- Needed: 60,000 a year, one for each pool cleaner.
- Purpose: carry a fine mesh, 0.3 mm thick, on its inner face, and hold 0.35 kg of wet debris.
- Datum: floor under the mouth's centre; z up, y toward the toe.
- Lower room: radius 55 at z = 8.5, narrowing upward by 1°; flattened at the heel to y = -41.7; a shelf above it at z = 34.5, where dirty water must not pass.
- Upper room: at z = 34.5 it reaches x = ±43 and y = -40; at z = 94, x = ±27.7 and y = -18.5.
- Toward the toe, a flat plate leans 30° from upright, through y = 43 at z = 34.5. Its suction inlet is 28.8 mm wide and 64 high along the plate, from z = 47.5 to 103; the plate extends to x = ±21.7. Below the inlet, at x = 0 and z = 44, a screw head stands 2.4 mm out from the plate.
- Below, it rests on a lip at z = 11. It comes out downward, by hand.
- Clogged, it sees 0.25 bar toward the inlet.

The mesh needs support all round, and water must reach the inlet from every side. So the basket is a frame that follows the room about 2 mm inside it, with rows of windows in two tiers.

PP is tough and stands up to pool chemicals. It is moulded over the mesh, which is stretched on the core, so no edge has to be glued. The wall is 2 mm. The bars between the windows are upright and narrow from 5 mm at the foot to 3.9 mm at the top, and the upper tier steps in by 2.5 mm, so that the mould draws straight.

The lower part fills the round room with 0.3 mm of play. Its shoulder at z = 34.2 lies just under the shelf and closes the way round the mesh.

The frame stands at least 3 mm off the inlet plate. Two pads, 3.5 mm wide at x = ±18, reach to 0.5 mm from it. When the basket clogs, they lean on the plate beside the inlet and keep the gap open.

CAD program (build123d, mm):

```python
"""Basket. The frame, moulded over the mesh; suction presses the mesh against its bars.

The hood is the shell round the room, and the baffle is the plate with the suction inlet.
"""

from functools import cache
from math import radians, tan
from build123d import *

WALL = 2.5
DRAFT, RIB_DRAFT, PIN_DRAFT = 1, 0.6, 0.55
RIB = 2
PLAY = 0.3
FACE_Y = -101
TUBE_SLOPE = 30
HEAD_HEIGHT, SEAM_Z = 114, 43.3  # the hood's top edge: above the floor, and above the middle of the inlet, along the baffle
PLATE_TOP = 8.5
BAND_R = 57.5
BAND_TOP = 37
HOOD_BASE = (33, [(0, -43.5), (30.5, -38), (46, 0), (23, 49)])  # height, and half the outline from heel to toe
HOOD_CROWN = (116, [(0, -13), (22.5, -11.5), (24.7, -4), (25.2, 4)])
RECESS_R = 83.7
RECESS_CENTRE = 40
RIM_TOP = 11  # labyrinth lip on the bottom plate
BASKET_WALL, BASKET_GAP, BASKET_TOP = 2, 2, 94  # holds 0.3 litres
INLET_GAP = 3  # between basket and baffle
BASKET_TIERS = [(38, 64, 0), (69, BASKET_TOP, 2.5)]  # each tier's window sill, its top, and its step inward
BAR_W, FACE_BARS, FLANK_BARS = 5, (-18, -6, 6, 18), (-17, -5, 7)  # the bars between them, at x and at y
STANDOFF_Y, STANDOFF_GAP = 27, 0.5  # clogged, it leans on the baffle on both sides of the inlet: about 12 MPa at full suction
HEAD_IN_CLEANER = Location((0, FACE_Y, SEAM_Z), (-TUBE_SLOPE, 0, 0)) * Location((0, 0, -HEAD_HEIGHT))
CLEANER_IN_HEAD = HEAD_IN_CLEANER.inverse()


def slope(length, angle=DRAFT):
    return length * tan(radians(angle))


def about_z(outline):
    """A solid of revolution about z; outline: (radius, z)."""
    with BuildPart() as solid:
        with BuildSketch(Plane.XZ):
            Polygon(*outline, align=None)
        revolve(axis=Axis.Z)
    return solid.part


def to_axis(line):
    """Closes a line of (radius, length) on its axis."""
    return [(0, line[0][1]), *line, (0, line[-1][1])]


def post(radius, z0, z1, at=(0, 0), draft=DRAFT):
    """A round post along z that narrows from z0 to z1."""
    return Pos(*at) * about_z(to_axis([(radius, z0), (radius - slope(abs(z1 - z0), draft), z1)]))


def block(plane, u, v, height, draft=RIB_DRAFT, both=False):
    """A drafted block that stands on the rectangle u x v of a plane."""
    with BuildPart() as solid:
        with BuildSketch(plane):
            with Locations((sum(u) / 2, sum(v) / 2)):
                Rectangle(abs(u[1] - u[0]), abs(v[1] - v[0]))
        extrude(amount=height, taper=draft, both=both)
    return solid.part


VALVE_FACE = Plane(CLEANER_IN_HEAD * Location((0, FACE_Y, 0), (90, 0, 0)))


def hood_section(height, half, inset):
    """One level of the hood: a crowned heel facet between two round flanks."""
    heel, corner, flank, toe = half
    with BuildSketch() as sketch:
        with BuildLine():
            ThreePointArc((-corner[0], corner[1]), heel, corner)
            ThreePointArc(corner, flank, toe)
            Line(toe, (-toe[0], toe[1]))
            ThreePointArc((-toe[0], toe[1]), (-flank[0], flank[1]), (-corner[0], corner[1]))
        make_face()
        if inset:
            offset(amount=-inset, kind=Kind.INTERSECTION)
    return sketch.sketch.face().moved(Pos(Z=height))


def debris_room(inset, z0, z1):
    """The round room in the band, flattened at the heel, inset from its walls."""
    fall = slope(z0 - PLATE_TOP)
    with BuildPart() as room:
        add(post(BAND_R - WALL - inset - fall, z0, z1))
        add(post(RECESS_R - RIB - inset - slope(z0 - PLATE_TOP, RIB_DRAFT), z0, z1, (0, RECESS_CENTRE), RIB_DRAFT), mode=Mode.INTERSECT)
    return room.part


BASKET_BOTTOM, BASKET_SHOULDER = RIM_TOP + 0.05, BAND_TOP - WALL - PLAY


@cache
def basket_tier(top, inset):
    """One tier of the basket, which follows the hood's cone, up to that height."""
    (low, base), (high, crown) = HOOD_BASE, HOOD_CROWN
    share = (top - low) / (high - low)
    level = [(x + share * (u - x), y + share * (v - y)) for (x, y), (u, v) in zip(base, crown)]
    with BuildPart() as tier:
        loft([hood_section(height, half, (WALL + BASKET_GAP + inset) * 1.05) for height, half in (HOOD_BASE, (top, level))], ruled=True)
        split(bisect_by=VALVE_FACE.offset(WALL + INLET_GAP + inset), keep=Keep.TOP)
    return tier.part


@cache
def basket_form(inset):
    """The basket's stepped cup, inset from its skin."""
    with BuildPart() as cup:
        add([basket_tier(top - inset, step + inset) for _, top, step in BASKET_TIERS])
        if inset:
            extrude(cup.faces().sort_by(Axis.Z)[0], amount=2 * BASKET_WALL, taper=-DRAFT)
        add(debris_room(PLAY + inset, BASKET_BOTTOM, BASKET_SHOULDER - inset))
    return cup.part


def basket_bars():
    """Upright plates, out of which the basket's wall takes its bars."""
    half, base = BAR_W / 2, Plane.XY.offset(BASKET_SHOULDER)
    return [*[block(base, (x - half, x + half), (-BAND_R, BAND_R), BASKET_TOP, PIN_DRAFT) for x in FACE_BARS],
            *[block(base, (side * FACE_BARS[-1], side * BAND_R), (y - half, y + half), BASKET_TOP, PIN_DRAFT) for y in FLANK_BARS for side in (1, -1)]]


def basket_windows():
    """A row of windows in each tier, from a sill that is square to the wall up through the step, so that the mould draws straight."""
    with BuildPart() as windows:
        for sill, top, step in BASKET_TIERS:
            inside = basket_tier(top - BASKET_WALL, step + BASKET_WALL)
            with BuildPart():
                loft([basket_tier(z, step + inset).faces().sort_by(Axis.Z)[-1] for z, inset in ((sill - 1, BASKET_WALL + 1), (sill + 1, -1))], ruled=True)
                add(post(BAND_R, sill + 1, top + 1))
                add(inside, mode=Mode.SUBTRACT)
                extrude(inside.faces().sort_by(Axis.Z)[-1], amount=2 * BASKET_WALL, mode=Mode.SUBTRACT)
        add(basket_bars(), mode=Mode.SUBTRACT)
    return windows.part


sill, top, _ = BASKET_TIERS[0]
with BuildPart() as basket:
    add([block(Plane.XY.offset(sill), (x - RIB, x + RIB), (0, STANDOFF_Y), top - sill) for x in (FACE_BARS[0], FACE_BARS[-1])])
    split(bisect_by=VALVE_FACE.offset(WALL + STANDOFF_GAP), keep=Keep.TOP)
    add(basket_form(0))
    add(basket_form(BASKET_WALL), mode=Mode.SUBTRACT)
    add(basket_windows(), mode=Mode.SUBTRACT)

result = basket.part
```
